Each of two wrist drives in a robot arm ends in a driven pulley, which turns at the speed of a 28-tooth motor pulley through an HTD 3M belt 6 mm wide. Only 8 mm of shaft is available from the shoulder to the end; the shaft is 8 mm thick with a flat 0.5 mm deep. The motor pulley already guides the belt on both edges, the torque peaks at about 0.85 N m in either direction, and with two in every arm the yearly need is 3,000.

Eight millimetres of shaft is the whole problem. The belt needs 7 mm with its play and a flange takes 1 mm, so nothing is left for a hub with set screws.

The screws therefore go through the toothed track. With 28 teeth, a quarter turn is exactly seven teeth, so two M3 holes at right angles both start at the bottom of a groove. Screws 4 mm long end 7.5 to 8 mm from the axis, and the grooves' bottoms lie at 11.7 mm, so the belt never touches them. One screw bears on the flat.

A single flange, 29.2 mm across, is enough because the motor's pulley does the guiding. The tips measure 26 mm, and 0.85 N m pulls the belt with 0.85 / 0.0134 = 63 N. The pulley is turned from 6061-T6, grooved on the mill, tapped in a jig and anodised.

The model, in build123d:

```python
"""Small pulley."""

import math
from dataclasses import dataclass
from build123d import *

FAR = (0, 1, 0)
REAR = (1, 0, 0)
LEAD = 0.5


def polar(r, angle, centre=(0, 0)):
    return centre[0] + r * math.cos(math.radians(angle)), centre[1] + r * math.sin(math.radians(angle))


def evenly(count, start=None):
    return [(180 / count if start is None else start) + 360 * k / count for k in range(count)]


def outline(circles, grow=0.0):
    """Lines and arcs laid anticlockwise round circles (x, y, r), as a belt runs; r is negative for a hollow."""
    turns = []
    for (x1, y1, r1), (x2, y2, r2) in zip(circles, circles[1:] + circles[:1]):
        turns.append(math.degrees(math.atan2(y2 - y1, x2 - x1) - math.acos((r1 - r2) / math.hypot(x2 - x1, y2 - y1))))
    edges = []
    for k, (x, y, r) in enumerate(circles):
        come, go = turns[k - 1], turns[k]
        sweep = (go - come) % 360 if r > 0 else -((come - go) % 360)
        x2, y2, r2 = circles[(k + 1) % len(circles)]
        edges.append(Edge.make_three_point_arc(*(polar(r + grow, come + f * sweep, (x, y)) for f in (0, 0.5, 1))))
        edges.append(Edge.make_line(polar(r + grow, go, (x, y)), polar(r2 + grow, go, (x2, y2))))
    return Wire(edges)


def rod(start, way, d, length, end_d=None):
    plane = Plane(origin=start, z_dir=way)
    return Solid.make_cone(d / 2, end_d / 2, length, plane) if end_d else Solid.make_cylinder(d / 2, length, plane)


def area(plane, circles, grow=0.0):
    return plane * Face(outline(circles, grow))


def turned(outside, inside=(), edge=LEAD):
    """The half section (r, z) of a piece whose diameters run up from z = 0 in steps (d, to z); outer corners are chamfered, and small steps are ramps."""
    def steps(rows):
        ramps = [0, *(1.5 * (0 < b - a < 1.2) - 1.5 * (0 < a - b < 1.2) for (a, _), (b, _) in zip(rows, rows[1:])), 0]
        return [p for k, ((d, z), below) in enumerate(zip(rows, [0, *(z for _, z in rows)])) for p in ((d / 2, below - min(ramps[k], 0)), (d / 2, z - max(ramps[k + 1], 0)))]

    corners = steps(outside) + steps(inside or [(0, outside[-1][1])])[::-1]
    points = []
    for a, b, c in zip(corners[-1:] + corners, corners, corners[1:] + corners[:1]):
        come, go = Vector(b) - Vector(a), Vector(c) - Vector(b)
        size = min(edge, come.length / 3, go.length / 3)
        if b[0] and come.cross(go).Z > 0 and abs(come.dot(go)) < 1e-6:
            points += [tuple(round(v, 3) for v in Vector(b) + way.normalized() * size)[:2] for way in (-come, go)]
        else:
            points.append(b)
    return points


def spin(points):
    """Revolves a half section about z into the part in hand."""
    with BuildSketch(Plane.XZ) as half:
        Polygon(*points, align=None)
    revolve(half.sketch, Axis.Z)


@dataclass(frozen=True)
class Htd:
    """An HTD belt, its groove (ISO 13050), and the sizes of the pulleys that go with it."""
    pitch: float
    cord: float  # height of the pitch line over the tips
    width: float
    back: float
    depth: float
    root_r: float
    tip_r: float
    flank: float  # degrees
    flange_t: float
    flange_height: float
    hub_length: float
    hub_wall: float
    screw: float


HTD_3M = Htd(3, 0.38, 6, 1.2, 1.3, 0.9, 0.3, 9, 1, 1.6, 5.5, 5, 3)
BELT_PLAY = 1


@dataclass(frozen=True)
class Pulley:
    """From z = 0 up: hub, flange and track. Where there is no room for a hub, the set screws lie in two grooves, below the belt."""
    belt: Htd
    teeth: int
    bore: float
    hub: bool = True

    @property
    def tip(self):
        return round(self.teeth * self.belt.pitch / math.pi - 2 * self.belt.cord, 2)

    @property
    def flange(self):
        return self.tip + 2 * self.belt.flange_height

    @property
    def track(self):
        """The two ends of the teeth."""
        start = self.hub * self.belt.hub_length + self.belt.flange_t
        return start, start + self.belt.width + BELT_PLAY

    @property
    def screw_at(self):
        """Radius and height of the set screws' mouths."""
        return (self.bore / 2 + self.belt.hub_wall, self.belt.hub_length / 2) if self.hub else (self.tip / 2, sum(self.track) / 2)

    def section(self, track_d):
        hub = [(self.bore + 2 * self.belt.hub_wall, self.belt.hub_length)] * self.hub
        return turned([*hub, (self.flange, self.track[0]), (track_d, self.track[1])], [(self.bore, self.track[1])], 0.3)

    def profile(self):
        """The circles of the toothed outline: for each groove a tip radius, the root and a tip radius."""
        belt, lean = self.belt, math.radians(self.belt.flank)
        root, tips = self.tip / 2 - belt.depth + belt.root_r, self.tip / 2 - belt.tip_r
        half = math.degrees(lean + math.asin((belt.root_r + belt.tip_r - root * math.sin(lean)) / tips))
        return [(*polar(r, a + s * half), size) for a in evenly(self.teeth, 0) for s, r, size in ((-1, tips, belt.tip_r), (0, root, -belt.root_r), (1, tips, belt.tip_r))]


SMALL_PULLEY = Pulley(HTD_3M, 28, 8, hub=False)


def belt(drive, driven, centres):
    """The back of a toothed belt, lying on the tips of both pulleys; the driven one is at the origin. Its teeth are not drawn."""
    width, thick = drive.belt.width, drive.belt.back
    wheels = [(0, 0, driven.tip / 2), (centres, 0, drive.tip / 2)]
    with BuildPart() as part:
        with BuildSketch():
            add(area(Plane.XY, wheels, thick))
            add(area(Plane.XY, wheels, 0.02), mode=Mode.SUBTRACT)
        extrude(amount=width / 2, both=True)
    return part.part


size = SMALL_PULLEY

core = size.tip - 2 * size.belt.depth - 1
with BuildPart() as wheel:
    spin(size.section(core))
    with BuildSketch(Plane.XY.offset(size.track[0])):
        add(area(Plane.XY, size.profile()))
        Circle(core / 2 - 1, mode=Mode.SUBTRACT)
    extrude(amount=size.track[1] - size.track[0])
    for way in (REAR, FAR):
        add(rod((0, 0, size.screw_at[1]), way, size.belt.screw, size.screw_at[0] + 0.1), mode=Mode.SUBTRACT)

result = wheel.part
```
